This part closes the rear of a small motor housing and carries what sits there. The housing's rear face is the datum: 52 mm outside, 41 bore, four M2 threads on a 44.5 mm circle from 30 degrees, and a 2 mm dowel at 150. A rubber gasket, 50 bore and 0.8 mm thick, seals the joint round its rim and is squeezed to 0.65. A 15 x 21 x 4 bearing lies 4.5 to 0.5 mm ahead of the datum and takes 50 N of thrust both ways.

A brake solenoid, 7.5 mm across, ends 1 mm behind the datum, 16.2 mm off the axis at -30 degrees. Its pin runs in a 6 mm flanged bush and takes blows of 800 N from a disc 34.4 mm across, spinning at 4.3 to 5.1 mm. A 23 mm nut turns with it from 1.2 mm on. Leads pass on opposite sides, in soft sleeves of 0.3 mm wall, with plugs of 12 x 1.6 and 4.3 x 3 mm. Four M2 studs, 3 mm long, on a 43 mm circle from 45 degrees hold a board; a splash-proof cover bored 49.5 slides over. 1,500 a year.

The air gap in the motor depends on this part, so spigot, face and bearing seat are turned in one chucking. It is 6061 bar, then milled, tumbled and anodised with the seats masked. A 1 mm lip stops the bearing to the rear, and a retaining ring in a groove stops it to the front.

The plate is 4 mm thick, which takes the 3 mm studs and leaves an edge for the cover's O-ring groove. The solenoid sits in a 7.55 counterbore with the bush's flange beneath it. Over the 2.3 mm of bush that the plate holds, 800 N gives 800/(6 x 2.3) = 58 MPa on average. The blow lands beyond the bush's end, so the edge sees several times that, which has to be tested.

The leads pass two slots of 14 x 4, wide enough for sleeve and plug. A wall 1.5 mm high keeps them off the spinning disc, with 0.7 mm to its tips; only the bush's hole breaks it. The dowel's hole is 2.1, since the spigot does the centring.

The model, in CadQuery:

```python
"""Bearing carrier. Holds the rotor's locating bearing, the brake's solenoid and the board's standoffs."""

import math
import cadquery as cq

CASE_D = 52
EDGE = 0.3  # chamfer of outside edges and lead-ins
BREAK = 0.2  # chamfer of small edges
SEAM = 0.65
PILOT_PLAY = 0.03  # comes off the step inside the gasket
CLOSE_PLAY = 0.01  # comes off the spigot that centres the carrier in the housing: about the middle of h6
M2 = 2
M2_CLEAR = 2.2
DOWEL_FLOAT = 2.1  # wide, since the spigot centres the carrier and the dowel only sets its angle
BRIM_D = 50
COVER_O_RING = (48, 0.8)
SQUEEZE = 0.8  # a groove's depth, in cords
REAR_BEARING = (15, 21, 4)
REAR_BEARING_AT = 43
BEARING_RING_T = 0.9
CLIP_SLOT = 0.5
CLIP_DEPTH = 0.4
CARRIER_AT = 47.5
HOUSING_BORE = 41
CARRIER_T, CARRIER_SPIGOT, CARRIER_HUB_D, CARRIER_LIP, CARRIER_RECESS_D = 4, 1.2, 24, 1, 23.8
CARRIER_FLANGE_T, CARRIER_GROOVE_Z, CARRIER_GROOVE_W = 0.8, 2.25, 1.1
CARRIER_PCD, CARRIER_SCREWS, CARRIER_SCREW_ANGLE, CARRIER_DOWEL_ANGLE = 44.5, 4, 30, 150
GUARD_BORE, GUARD_D, GUARD_H = 35.8, 37.2, 1.5  # a wall that keeps the leads off the brake disc
LEAD_SLOT_X, LEAD_SLOT_W, LEAD_SLOT_L, LEAD_RELIEF = 20.7, 4, 14, 1  # each plug passes its sleeved slot
BRAKE_R = 16.2
BRAKE_ANGLE = -30
SOLENOID_SEAT_D = 7.55
SOLENOID_END_AT = 48.5
BUSH_D = 6
BUSH_FLANGE_T = 0.5
HUB_AT = REAR_BEARING_AT + REAR_BEARING[2]
DISC_AT = 51.8
STANDOFF_PCD = 43
STANDOFFS = 4
STANDOFF_ANGLE = 45
COVER_BORE = 49.5
CARRIER_SPIGOT_D = HOUSING_BORE - CLOSE_PLAY
CARRIER_D, CARRIER_GROOVE_D = COVER_BORE - 0.05, COVER_BORE - 2 * SQUEEZE * COVER_O_RING[1]
CARRIER_SEAT_Z, CARRIER_CLIP_Z = HUB_AT - CARRIER_AT, REAR_BEARING_AT - CLIP_SLOT - CARRIER_AT
CARRIER_FRONT, CARRIER_REAR = CARRIER_CLIP_Z - CARRIER_LIP, CARRIER_T + GUARD_H
CARRIER_SHOULDER_D = REAR_BEARING[1] - 2 * BEARING_RING_T
BUSH_SEAT_Z = SOLENOID_END_AT + BUSH_FLANGE_T - CARRIER_AT
CARRIER_FLOOR_Z = DISC_AT - 0.5 - CARRIER_AT
CARRIER_OUTSIDE = [(CARRIER_HUB_D, CARRIER_FRONT, EDGE), (CARRIER_HUB_D, -CARRIER_SPIGOT), (CARRIER_SPIGOT_D, -CARRIER_SPIGOT, EDGE),
                   (CARRIER_SPIGOT_D, 0), (BRIM_D - PILOT_PLAY, 0, BREAK), (BRIM_D - PILOT_PLAY, SEAM),
                   (CASE_D, SEAM, BREAK), (CASE_D, SEAM + CARRIER_FLANGE_T, BREAK), (CARRIER_D, SEAM + CARRIER_FLANGE_T),
                   (CARRIER_D, CARRIER_T, EDGE), (GUARD_D, CARRIER_T), (GUARD_D, CARRIER_REAR, BREAK)]
CARRIER_INSIDE = [(REAR_BEARING[1], CARRIER_FRONT, EDGE), (REAR_BEARING[1], CARRIER_SEAT_Z), (CARRIER_SHOULDER_D, CARRIER_SEAT_Z),
                  (CARRIER_SHOULDER_D, CARRIER_SEAT_Z + CARRIER_LIP), (CARRIER_RECESS_D, CARRIER_SEAT_Z + CARRIER_LIP), (CARRIER_RECESS_D, CARRIER_FLOOR_Z, EDGE),
                  (GUARD_BORE, CARRIER_FLOOR_Z), (GUARD_BORE, CARRIER_REAR, BREAK)]


def polar(radius, angle, centre=(0, 0)):
    return centre[0] + radius * math.cos(math.radians(angle)), centre[1] + radius * math.sin(math.radians(angle))


def pattern(pcd, count, start=0):
    return [polar(pcd / 2, start + 360 * k / count) for k in range(count)]


def half_section(outside, inside):
    """The (radius, z) points of a half section, with each chamfer's two ends in place of its corner."""
    loop, points = outside + inside[::-1], []
    for k, (d, z, *size) in enumerate(loop):
        if not size:
            points.append((d / 2, z))
            continue
        for other in (loop[k - 1], loop[(k + 1) % len(loop)]):
            way = cq.Vector((other[0] - d) / 2, other[1] - z, 0).normalized()
            points.append((d / 2 + size[0] * way.x, z + size[0] * way.y))
    return points


def band(bore, outside, start, width):
    """A plain ring or groove."""
    return cq.Workplane("XY", origin=(0, 0, start)).circle(outside / 2).circle(bore / 2).extrude(width)


CARRIER_SPOTS = pattern(CARRIER_PCD, CARRIER_SCREWS, CARRIER_SCREW_ANGLE)
CARRIER_DOWEL_SPOT = polar(CARRIER_PCD / 2, CARRIER_DOWEL_ANGLE)
STANDOFF_SPOTS = pattern(STANDOFF_PCD, STANDOFFS, STANDOFF_ANGLE)
BRAKE_SPOT = polar(BRAKE_R, BRAKE_ANGLE)


def lead_slots(x):
    return cq.Workplane("XY").pushPoints([(x, 0), (-x, 0)]).slot2D(LEAD_SLOT_L, LEAD_SLOT_W, 90)


rear_face = cq.Workplane("XY", origin=(0, 0, CARRIER_T))
solenoid_seat = cq.Workplane(cq.Plane((*BRAKE_SPOT, -CARRIER_SPIGOT), (1, 0, 0), (0, 0, -1)))

carrier = (
    cq.Workplane("XZ")
    .polyline(half_section(CARRIER_OUTSIDE, CARRIER_INSIDE))
    .close()
    .revolve(360, (0, 0, 0), (0, 1, 0))
    .cut(band(CARRIER_SHOULDER_D, REAR_BEARING[1] + 2 * CLIP_DEPTH, CARRIER_CLIP_Z, CLIP_SLOT))
    .cut(band(CARRIER_GROOVE_D, CASE_D, CARRIER_GROOVE_Z, CARRIER_GROOVE_W))
    .copyWorkplane(rear_face)
    .pushPoints(CARRIER_SPOTS)
    .hole(M2_CLEAR)
    .pushPoints(STANDOFF_SPOTS)
    .cskHole(M2, M2_CLEAR, 90)
    .pushPoints([CARRIER_DOWEL_SPOT])
    .hole(DOWEL_FLOAT)
    .copyWorkplane(solenoid_seat)
    .pushPoints([(0, 0)])
    .cboreHole(BUSH_D, SOLENOID_SEAT_D, CARRIER_SPIGOT + BUSH_SEAT_Z)
)
# ways for the leads, outside the guard wall
carrier = carrier.cut(lead_slots(LEAD_SLOT_X).extrude(CARRIER_T, both=True))
# the spigot is cut back where the leads come in
carrier = carrier.cut(lead_slots(LEAD_SLOT_X - LEAD_RELIEF).extrude(-CARRIER_SPIGOT))

result = carrier
```
